- What it does: joins the magnet ring, shaft and propeller of a small outrunner, and lets air reach the windings.
- Datum: the motor's mounting face, z up on the axis, mm.
- Steel magnet ring, 14.2 mm outside, bonded in from z = 3 to 8.6.
- Shaft with a 1.56 mm knurl, pressed in from below until its collar stops at z = 9.9.
- Windings reach up to z = 9.6.
- Propeller seats at z = 12, held by two M2 screws at x = ±2.5 that reach 2 mm below the seat. Its underside has a moulding stub under 2 mm wide and 0.6 mm high, 2.2 mm from the axis along y, at either side.
- Keep within 16 mm diameter.
- 45,000 rpm, 25 mN m peak, 2.3 N of lift; good balance needed.
- 12,000 are made each year.

Balance asks for turned surfaces, so the cap is turned from 7075-T6 bar as a cup, then milled, tapped and anodised.

The skirt is 15 mm outside with a 14.24 mm bore, which leaves a 0.04 mm glue allowance on the ring and a wall of 0.38 mm. The steel ring inside stiffens it. The bore steps in to 12.4 mm at z = 8.6, so the ring has a stop.

The top is 2.1 mm thick at the centre, enough for five turns of M2 thread, and clears the windings by 0.3 mm. Outside the 7.4 mm propeller seat it falls 0.6 mm to a shoulder of 2 mm radius.

Ten windows, wide and narrow in turn, open the top over the copper. I start them at 54°, so that one lies at each side of each screw and leaves about 0.5 mm of metal beside the thread. Two pockets, 2 mm wide and 0.6 mm deep, take the propeller's stub either way round, so the hub sits flat.

The part in CadQuery (millimetres):

```python
"""Bell cap."""

import cadquery as cq

M2 = 2
TUBE_TOP = 9.4
STATOR_D = 11
SHAFT_D = 1.5
COLLAR_T = 0.5
AIR_GAP = 0.2
MAGNET_T = 0.6
BELL_D, BELL_FROM, BELL_TOP, BELL_SEAT_D, BELL_FALL, BELL_SHOULDER_R = 15, 3, 12, 7.4, 0.6, 2
RING_T, RING_TO, BELL_STEP_D = 0.8, 8.6, 12.4
RING_ID = STATOR_D + 2 * (AIR_GAP + MAGNET_T)
RING_D = RING_ID + 2 * RING_T
BELL_UNDER = TUBE_TOP + COLLAR_T
WINDOW_PAIRS, WINDOW_START, WINDOW_IN, WINDOW_OUT, WINDOW_R, WINDOW_SPREAD = 5, 54, 4.4, 5.45, 0.68, 0.85
BOND, LEAD_IN = 0.04, 0.15  # glue line on the diameter, chamfer at small seats
PROP_HOLES = 5
GATE_Y, GATE_POCKET_D, GATE_POCKET_DEPTH = 2.2, 2, 0.6  # two pockets in the bell's seat take the stub of the hub's gate, either way round

BELL_OUTSIDE = [(BELL_SEAT_D / 2, BELL_TOP), (BELL_D / 2, BELL_TOP - BELL_FALL), (BELL_D / 2, BELL_FROM)]
BELL_INSIDE = [((RING_D + BOND) / 2 + LEAD_IN, BELL_FROM), ((RING_D + BOND) / 2, BELL_FROM + LEAD_IN), ((RING_D + BOND) / 2, RING_TO),
               (BELL_STEP_D / 2, RING_TO), (BELL_STEP_D / 2, BELL_UNDER)]


def bell_windows():
    """A wide window about the x axis and the narrow one beside it."""
    plane = cq.Workplane("XY", origin=(0, 0, BELL_UNDER))
    wide = (
        plane.polyline([(WINDOW_IN, 0), (WINDOW_OUT - 0.1, -WINDOW_SPREAD), (WINDOW_OUT - 0.1, WINDOW_SPREAD)])
        .close()
        .offset2D(WINDOW_R)
        .extrude(BELL_TOP - BELL_UNDER)
    )
    narrow = (
        cq.Workplane("XY", origin=(0, 0, BELL_UNDER))
        .center((WINDOW_IN + WINDOW_OUT) / 2, 0)
        .slot2D(WINDOW_OUT - WINDOW_IN + 2 * WINDOW_R, 2 * WINDOW_R)
        .extrude(BELL_TOP - BELL_UNDER)
        .rotate((0, 0, 0), (0, 0, 1), 180 / WINDOW_PAIRS)
    )
    return wide.union(narrow)


def make_bell_cap():
    cap = (
        cq.Workplane("XZ")
        .polyline([(SHAFT_D / 2, BELL_TOP), *BELL_OUTSIDE, *BELL_INSIDE, (SHAFT_D / 2 + LEAD_IN, BELL_UNDER), (SHAFT_D / 2, BELL_UNDER + LEAD_IN)])
        .close()
        .revolve(360, (0, 0, 0), (0, 1, 0))
        .edges("%CIRCLE")
        .edges(cq.selectors.RadiusNthSelector(-1))
        .edges(">Z")
        .fillet(BELL_SHOULDER_R)
    )
    windows = bell_windows()
    for i in range(WINDOW_PAIRS):
        cap = cap.cut(windows.rotate((0, 0, 0), (0, 0, 1), WINDOW_START + i * 360 / WINDOW_PAIRS))
    prop_holes = (
        cq.Workplane("XY", origin=(0, 0, BELL_UNDER))
        .pushPoints([(-PROP_HOLES / 2, 0), (PROP_HOLES / 2, 0)])
        .circle(M2 / 2)
        .extrude(BELL_TOP - BELL_UNDER)
    )
    gate_pockets = (
        cq.Workplane("XY", origin=(0, 0, BELL_TOP))
        .pushPoints([(0, -GATE_Y), (0, GATE_Y)])
        .circle(GATE_POCKET_D / 2)
        .extrude(-GATE_POCKET_DEPTH)
    )
    return cap.cut(prop_holes).cut(gate_pockets)


result = make_bell_cap()
```
